Closes the rear of a servomotor's stator and carries the rear bearing, power connector and encoder module. Stack joint at z = 0, y up, angles from +x.

- Stack: 96 mm cross. M5 tie bolts on a 94 circle at 29° and every 90°, tips at z = 20.9; 6 mm dowels at 61° and 241°, 6 deep.
- Winding: 80.8 across to z = 9.1, lugs to radius 43.3 at 0° and 180°; its cover ends at 13.8, with a collar of 44.6 bore to 18.3.
- Floating bearing 35 x 11 from z = 15.5, 2 mm spring behind; 180 N radial, 98 N axial. A 24 mm coupling passes through.
- Encoder module at z = 39.5: spigot 71.97 x 5; M4 on an 80 circle at 40°, 140°, 220°, 320°; 4 mm pin at 116°, 8 proud.
- Connector 28 square at x = -5, y = 48, z = 15.5: 17 opening, M3 on a 22.6 square.
- M4 earth screw at (22, 21); floating plug, slot 10 x 6.35, at (-27, -6) in a 3.5 wall.
- Water jets; 20,000 yearly.

Fits are needed from three sides, inside one closed shell. A die casting in A380 gives the shell, hub and ribs in one shot, and machining then finishes the seats.

A 3.5 mm web carries the bearing hub, 43 mm across, and four ribs at 45° tie the hub to the wall. The hub passes inside the winding cover's collar. The 35 mm bore runs to z = 28.5, which leaves the 2 mm for the spring behind the bearing. The bearing floats, so its outer ring could creep; a groove in the bore takes an O-ring that grips it.

Under the connector the room's roof is lowered, which leaves 6.7 mm of wall or more. The M3 holes are 6.1 mm deep and stay blind, so no water follows the screws.

The tie bolts' threads start 13 mm in, where 7.9 mm of each bolt engages. The earth lug gets its own boss, with a face machined bare at z = 21. The encoder's register is bored to 72 mm, and a 26 mm hole lets the coupling through.

The part in build123d (millimetres):

```python
"""Rear shield."""

from functools import cache
from math import cos, radians, sin, tan
from build123d import *

SIDE, ARM, ARM_EDGE_R, GROOVE_R = 96, 60, 2.5, 8
HALF = SIDE / 2
REAR_AT = 98.5
ENCODER_AT = 138
DRAFT, CORE_DRAFT, STOCK, CAST_R = 1.2, 3, 0.5, 0.8  # die-cast outsides, cores, machining stock, inside corners
LEAD_IN = 0.5
SCREW_PCD, FACE_SCREW_ANGLE, TIE_ANGLE = 94, 61, 29
BLEND_R = 1.2
WINDING_ROOM_D, BAY_W, BAY_SPAN, RIB_W = 82.5, 28, 88, 3
DOWEL_D = 6
DOWEL_DEPTH = 6
PIN_FIT, PIN_REAMED, PIN_DRILLED = 0.02, 0.5, 1.2  # a solid pin's seat is under size; a seat is reamed and drilled past its pin
REAR_ROWS = [(-0.5, 95.8, 95.8, 59.8, 2.5, 8), (11, 95.1, 95.1, 59.3, 2.8, 8), (22, 94.4, 93.5, 58.8, 3.5, 8), (33, 93.7, 90.5, 58.3, 4.5, 8.2)]
REAR_BODY_L, REAR_L = REAR_ROWS[-1][0], ENCODER_AT - REAR_AT
COLLAR_D, PAD_W = 88.5, 50
PAD_THREAD, PAD_DRILLED = 5.3, 6.1  # blind, so that the housing stays tight
REAR_FLOOR, REAR_WEB, REAR_HUB_D, REAR_HUB_FACE, REAR_HOLE_D = 29, 3.5, 43, 14, 26
TIE_LEAD = 13
TIE_THREAD = 23
TIE_DRILLED = 27
EARTH_XY = (22, 21)
EARTH_FACE = 21
EARTH_BOSS_D = 9
CREEP_GROOVE_Z, CREEP_GROOVE_DEPTH = 18.5, 1.3  # an O-ring keeps the floating bearing's outer ring from creeping
SENSOR_XY, PLUG_HOLE = (-27, -6), (10, 6.35)
CUP_PCD = 80
CUP_ANGLES = (40, 140, 220, 320)
CUP_SPIGOT_D = 72
CUP_SPIGOT_H = 5
CORD_GROOVE_W = 2
INDEX_ANGLE = 116
INDEX_D = 4
INDEX_L = 14
INDEX_PROUD = 8
CUP_DRILLED = 8.5
CUP_THREAD = 7.2
POWER_AT = 114
POWER_Y = -5
BASE_HOLES = 22.6
OPENING_D = 17
REAR_BEARING, REAR_BEARING_AT = (15, 21.4, 22, 35, 11), 114  # 6202
REAR_BEARING_END = REAR_BEARING_AT + REAR_BEARING[4]
SPRING_GAP = 2


def polar(r, angle):
    return (r * cos(radians(angle)), r * sin(radians(angle)))


def circle_of(pcd, angles):
    return [polar(pcd / 2, a) for a in angles]


def quarters(first):
    return [first + 90 * k for k in range(4)]


def base_holes(u, v):
    return [(u + a * BASE_HOLES / 2, v + b * BASE_HOLES / 2) for a, b in ((-1, -1), (1, -1), (1, 1), (-1, 1))]


FACE_SCREW_XY = circle_of(SCREW_PCD, quarters(FACE_SCREW_ANGLE))
TIE_XY = circle_of(SCREW_PCD, quarters(TIE_ANGLE))
DOWEL_XY = FACE_SCREW_XY[::2]
CUP_XY = circle_of(CUP_PCD, CUP_ANGLES)
INDEX_XY = polar(CUP_PCD / 2, INDEX_ANGLE)
POWER_XZ = (POWER_Y, POWER_AT - REAR_AT)
UP = (Align.CENTER, Align.CENTER, Align.MIN)


def level(z, way=1):
    """A plane across the piece, facing up z or down it; y stays y."""
    return Plane((0, 0, z), x_dir=(way, 0, 0), z_dir=(0, 0, way))


def roof(y):
    """A plane on top of a housing; its second coordinate is the piece's -z."""
    return Plane((0, y, 0), x_dir=(1, 0, 0), z_dir=(0, 1, 0))


def turned(points, radius=0, corners=()):
    """A solid of revolution through (r, z), with the listed corners rounded."""
    with BuildPart(mode=Mode.PRIVATE) as body:
        with BuildSketch(Plane.XZ) as section:
            with BuildLine():
                Polyline(*points, close=True)
            make_face()
            if corners:
                fillet([section.vertices().sort_by_distance((*points[k], 0))[0] for k in corners], radius)
        revolve(axis=Axis.Z)
    return body.part


def pins(places, d, start, end, draft=CORE_DRAFT, tip_r=0):
    """Tapered pins or holes along z, d across at start."""
    tip = d / 2 - abs(end - start) * tan(radians(draft))
    return [Pos(x, y) * turned([(0, start), (d / 2, start), (tip, end), (0, end)], tip_r, (2,) if tip_r else ()) for x, y in places]


def drilled(places, d, start, end, thread=0, thread_end=0):
    """Drilled holes along z with a 140 degree point, tapped from start to thread_end."""
    point = end + (d / 2) * tan(radians(20)) * (1 if end > start else -1)
    mouth = [(thread / 2, start), (thread / 2, thread_end), (d / 2, thread_end)] if thread else [(d / 2, start)]
    return [Pos(x, y) * turned([(0, start), *mouth, (d / 2, end), (0, point)]) for x, y in places]


def cross_outline(width=SIDE, height=SIDE, arm=ARM, edge_r=ARM_EDGE_R, groove_r=GROOVE_R):
    with BuildSketch(mode=Mode.PRIVATE) as cross:
        Rectangle(width, arm)
        Rectangle(arm, height)
        fillet([v for v in cross.vertices() if max(abs(v.X), abs(v.Y)) < arm / 2 + 0.1], groove_r)
        fillet([v for v in cross.vertices() if abs(v.X) > width / 2 - 0.1 or abs(v.Y) > height / 2 - 0.1], edge_r)
    return cross.sketch


def room_outline(d, width=BAY_W, pad=0):
    """The round room for the winding, with a bay in each arm of the cross; the top one is lower by pad."""
    with BuildSketch(mode=Mode.PRIVATE) as room:
        Circle(d / 2)
        RectangleRounded(BAY_SPAN, width, 2.5)
        with Locations((0, -pad / 2)):
            RectangleRounded(width, BAY_SPAN - pad, 2.5)
        fillet([v for v in room.vertices() if abs(Vector(v).length - d / 2) < 0.01], 1.5)
    return room.sketch


def floor_edges(piece, z):
    return piece.edges().filter_by_position(Axis.Z, z - 0.01, z + 0.01).filter_by(Plane.XY)


def ribs(hub_d, room_d, root, top, first):
    """Four drafted ribs from a bearing hub to the wall."""
    with BuildPart(mode=Mode.PRIVATE) as star:
        with BuildSketch(level(root, 1 if top > root else -1)):
            with PolarLocations((hub_d + room_d) / 4, 4, first):
                Rectangle((room_d - hub_d) / 2 + 3, RIB_W + 0.6)
        extrude(amount=abs(top - root), taper=CORE_DRAFT)
    return star.part


def inside_cut(profile, z):
    """What the lathe takes out of a bore whose mouth lies toward z."""
    return turned([*profile, (0, profile[-1][1]), (0, z), (profile[0][0], z)])


def pin_seats(places, d, face, way, depth):
    """Drilled, chamfered and reamed."""
    r, reamed = d / 2, face + way * (depth + PIN_REAMED)
    seats = [Pos(x, y) * turned([(0, face), (r + 0.3, face), (r, face + way * 0.3), (r, reamed), (0, reamed)]) for x, y in places]
    return seats + drilled(places, round(d) - 0.2, face, face + way * (depth + PIN_DRILLED))


REAR_SEAT_END = REAR_BEARING_END + SPRING_GAP - REAR_AT


@cache
def cast_rear_shield():
    end, seat_r, back = REAR_L + STOCK, REAR_BEARING[3] / 2, REAR_FLOOR + REAR_WEB
    with BuildPart() as casting:
        for z, *sizes in REAR_ROWS:
            with BuildSketch(level(z)):
                add(cross_outline(*sizes))
        loft()
        fillet(floor_edges(casting, REAR_BODY_L), BLEND_R)
        with BuildSketch(level(-STOCK)):  # pad for the power connector
            with Locations((0, HALF + 1)):
                Rectangle(PAD_W + 1, 10, align=(Align.CENTER, Align.MAX))
        extrude(amount=REAR_BODY_L + STOCK, taper=DRAFT)
        add(pins([(0, 0)], COLLAR_D + 0.5, REAR_BODY_L - BLEND_R, end, 2))
        # Room for the coil ends, bearing hub, ribs and earth boss
        with BuildSketch(level(-STOCK)):
            add(room_outline(WINDING_ROOM_D, BAY_W + 5, 2.7))
        extrude(amount=REAR_FLOOR + STOCK, taper=CORE_DRAFT, mode=Mode.SUBTRACT)
        add(pins([(0, 0)], REAR_HUB_D + 1.3, REAR_FLOOR, REAR_HUB_FACE - STOCK, 2.5))
        add(ribs(REAR_HUB_D, WINDING_ROOM_D - 2, REAR_FLOOR, EARTH_FACE + 1, 45))
        add(pins([EARTH_XY], EARTH_BOSS_D + 0.8, REAR_FLOOR, EARTH_FACE - STOCK))
        fillet(floor_edges(casting, REAR_FLOOR), CAST_R)
        add(turned([(0, 0), (seat_r - 0.3, 0), (seat_r - 0.3, REAR_HUB_FACE - STOCK), (seat_r - 0.9, REAR_SEAT_END - STOCK), (REAR_HOLE_D / 2 + 0.4, REAR_SEAT_END - STOCK), (REAR_HOLE_D / 2, back),
                    (CUP_SPIGOT_D / 2 - 0.8, back), (CUP_SPIGOT_D / 2 - 0.35, end), (0, end)], 0.8, (3, 6)), mode=Mode.SUBTRACT)
        # Cored holes
        add(pins(TIE_XY, 7.4, -STOCK, TIE_LEAD, 2.5) + pins(TIE_XY, 3.8, TIE_LEAD, TIE_DRILLED, 2.6), mode=Mode.SUBTRACT)
        add(pins(DOWEL_XY, DOWEL_D - 0.6, -STOCK, 26, 2, CAST_R) + pins(FACE_SCREW_XY[1::2], 7.4, -STOCK, REAR_FLOOR - 1, 2, CAST_R), mode=Mode.SUBTRACT)
    return casting.part


REAR_SEAT = [(REAR_HUB_D / 2 + 1.5, REAR_HUB_FACE), (REAR_BEARING[3] / 2 + LEAD_IN, REAR_HUB_FACE), (REAR_BEARING[3] / 2, REAR_HUB_FACE + LEAD_IN),
             (REAR_BEARING[3] / 2, REAR_SEAT_END), (REAR_HOLE_D / 2 - 0.5, REAR_SEAT_END)]
REAR_REGISTER = [(COLLAR_D / 2 + 2, REAR_L), (CUP_SPIGOT_D / 2 + LEAD_IN, REAR_L), (CUP_SPIGOT_D / 2, REAR_L - 1), (CUP_SPIGOT_D / 2, REAR_L - CUP_SPIGOT_H - 0.8),
                 (CUP_SPIGOT_D / 2 - 1.5, REAR_L - CUP_SPIGOT_H - 0.8)]

with BuildPart() as shield:
    add(cast_rear_shield())
    Box(2 * SIDE, SIDE, REAR_L, align=UP, mode=Mode.INTERSECT)
    add([inside_cut(REAR_SEAT, 0), inside_cut(REAR_REGISTER, REAR_L + 1)], mode=Mode.SUBTRACT)
    add(drilled(TIE_XY, 4.2, TIE_LEAD, TIE_DRILLED, 5, TIE_THREAD), mode=Mode.SUBTRACT)
    add(pin_seats(DOWEL_XY, DOWEL_D, 0, 1, DOWEL_DEPTH) + pin_seats([INDEX_XY], INDEX_D - PIN_FIT, REAR_L, -1, INDEX_L - INDEX_PROUD), mode=Mode.SUBTRACT)
    with Locations((0, 0, CREEP_GROOVE_Z)):
        Cylinder(REAR_BEARING[3] / 2 + CREEP_GROOVE_DEPTH, CORD_GROOVE_W, align=UP, mode=Mode.SUBTRACT)
    with Locations(EARTH_XY):  # a bare face for the earth lug
        Cylinder(EARTH_BOSS_D / 2 + STOCK, EARTH_FACE, align=UP, mode=Mode.SUBTRACT)
    add(drilled(CUP_XY, 3.3, REAR_L, REAR_L - CUP_DRILLED, 4, REAR_L - CUP_THREAD), mode=Mode.SUBTRACT)
    add(drilled([EARTH_XY], 4, EARTH_FACE, REAR_FLOOR + REAR_WEB + 1), mode=Mode.SUBTRACT)
    with BuildSketch(level(REAR_FLOOR - 1)):
        with Locations(SENSOR_XY):
            SlotOverall(*PLUG_HOLE, rotation=90)
    extrude(amount=REAR_WEB + 2, mode=Mode.SUBTRACT)
    x, z = POWER_XZ
    with Locations(roof(HALF)):
        with Locations((x, -z)):
            Hole(OPENING_D / 2, 13)
        with Locations(*base_holes(x, -z)):
            CounterBoreHole(2.5 / 2, 3 / 2, PAD_THREAD, PAD_DRILLED)

result = shield.part
```
